This shaft joins a gearbox to a rear wheel on an outdoor robot and carries the wheel's weight, so that the gearbox sees torque only.

All positions run outward from the housing's mounting face. The gearbox's output is 12 mm in diameter and ends at 7; its 4 mm key spans −6 to 5.5 and stands 2.2 mm proud. A shoulder on the gearbox ends at −7. Two 6003 bearings (17 × 35 × 10) sit at 12 to 22 and 44 to 54, and a 17 mm lip seal at 59 to 66. The wheel's steel hub starts at 71 with a 14 mm hexagon socket, 22 deep. An M6 bolt comes in along the axis from outside, and its tip reaches 84.

Peak torque is 25 N m. A bump puts 300 N on the outer tyre, at 145.5. Water and wet sand reach the outer end. Quantity: 1,000 a year.

I start from the bump. At the root of the hexagon, 74.5 mm inside the load, 300 N gives 22 N m. On 13.9 mm across flats that is about 80 MPa, and the peak torque adds some 50 MPa of shear. Stainless 303 carries this, doesn't rust under the seal, and turns well.

The shaft is turned on a centre. A 22 mm head holds the gearbox's shaft in a 12 mm bore and gives the first bearing its shoulder at 12. The 17 mm seat is 0.01 mm over size for a light grip. A groove at 54 takes a circlip that holds the outer bearing.

The hexagon is milled from 71 to 92.5, half a millimetre shorter than its socket, so the hub seats on the step and the bolt can clamp it. The M6 thread is 13 mm deep. A 4 mm slot, milled through the head's wall, takes the key. At 25 N m the key's side sees about 140 MPa, the highest pressure in the part.

The model, in FreeCAD:

```python
"""Wheel shaft."""

import math
import FreeCAD as App
import Part
from FreeCAD import Vector

SEAT = 0.01
WHEEL_Y = 213
HUB_Z0 = 8
SHAFT_AF = 14
HUB_SOCKET = 22
DRIVE_Y = 150
AXLE_D = 17
AXLE_BEARING_W = 10
AXLE_BEARINGS = (12, 44)
OUTPUT_D, KEY_W, SHAFT_HEAD_D, SHAFT_Z0, KEY_Z1 = 12, 4, 22, -6, 6
HEX_Z0, HEX_AF = WHEEL_Y - DRIVE_Y + HUB_Z0, SHAFT_AF - 0.1
HEX_Z1 = HEX_Z0 + HUB_SOCKET - 0.5


def section(points):
    """A face in the XZ plane, to revolve about Z: (radius, z)."""
    corners = [Vector(r, 0, z) for r, z in points]
    return Part.Face(Part.makePolygon(corners + corners[:1]))


def turned(points):
    return section(points).revolve(Vector(0, 0, 0), Vector(0, 0, 1), 360)


def groove(r, z0, z1):
    """The ring to cut for a groove down to that radius."""
    return turned([(r, z0), (r + 6, z0), (r + 6, z1), (r, z1)])


AXLE_CLIP_Z = AXLE_BEARINGS[1] + AXLE_BEARING_W
AXLE_GROOVE = (8.1, AXLE_CLIP_Z, AXLE_CLIP_Z + 1.1)  # for circlip DIN 471 17
SHAFT_OUTSIDE = [(SHAFT_HEAD_D / 2 - 0.5, SHAFT_Z0), (SHAFT_HEAD_D / 2, SHAFT_Z0 + 0.5), (SHAFT_HEAD_D / 2, AXLE_BEARINGS[0]), ((AXLE_D + SEAT) / 2, AXLE_BEARINGS[0]),
                 ((AXLE_D + SEAT) / 2, HEX_Z1 - 2), (SHAFT_AF / 2 - 0.5, HEX_Z1)]
SHAFT_SOCKET_Z, SHAFT_TAP = KEY_Z1 + 2, 13

shaft = turned([(0, SHAFT_SOCKET_Z), (OUTPUT_D / 2, SHAFT_SOCKET_Z), (OUTPUT_D / 2, SHAFT_Z0), *SHAFT_OUTSIDE, (3, HEX_Z1), (3, HEX_Z1 - SHAFT_TAP),
                (2.5, HEX_Z1 - SHAFT_TAP), (2.5, HEX_Z1 - SHAFT_TAP - 3), (0, HEX_Z1 - SHAFT_TAP - 4.5)])
shaft = shaft.cut(groove(*AXLE_GROOVE))

hex_r = HEX_AF / 2 / math.cos(math.pi / 6)
hex_points = [Vector(hex_r * math.cos(i * math.pi / 3), hex_r * math.sin(i * math.pi / 3), HEX_Z0) for i in range(6)]
hexagon = Part.Face(Part.makePolygon(hex_points + hex_points[:1])).extrude(Vector(0, 0, HEX_Z1 - HEX_Z0))
around = Part.makeCylinder(AXLE_D, HEX_Z1 - HEX_Z0, Vector(0, 0, HEX_Z0))
shaft = shaft.cut(around.cut(hexagon))

slot = Part.makeBox(SHAFT_HEAD_D, KEY_W + 0.04, KEY_Z1 - SHAFT_Z0, Vector(0, -KEY_W / 2 - 0.02, SHAFT_Z0))
shaft = shaft.cut(slot)  # slot for the gearbox's 4 mm key

result = shaft.removeSplitter()
Part.show(result)
```
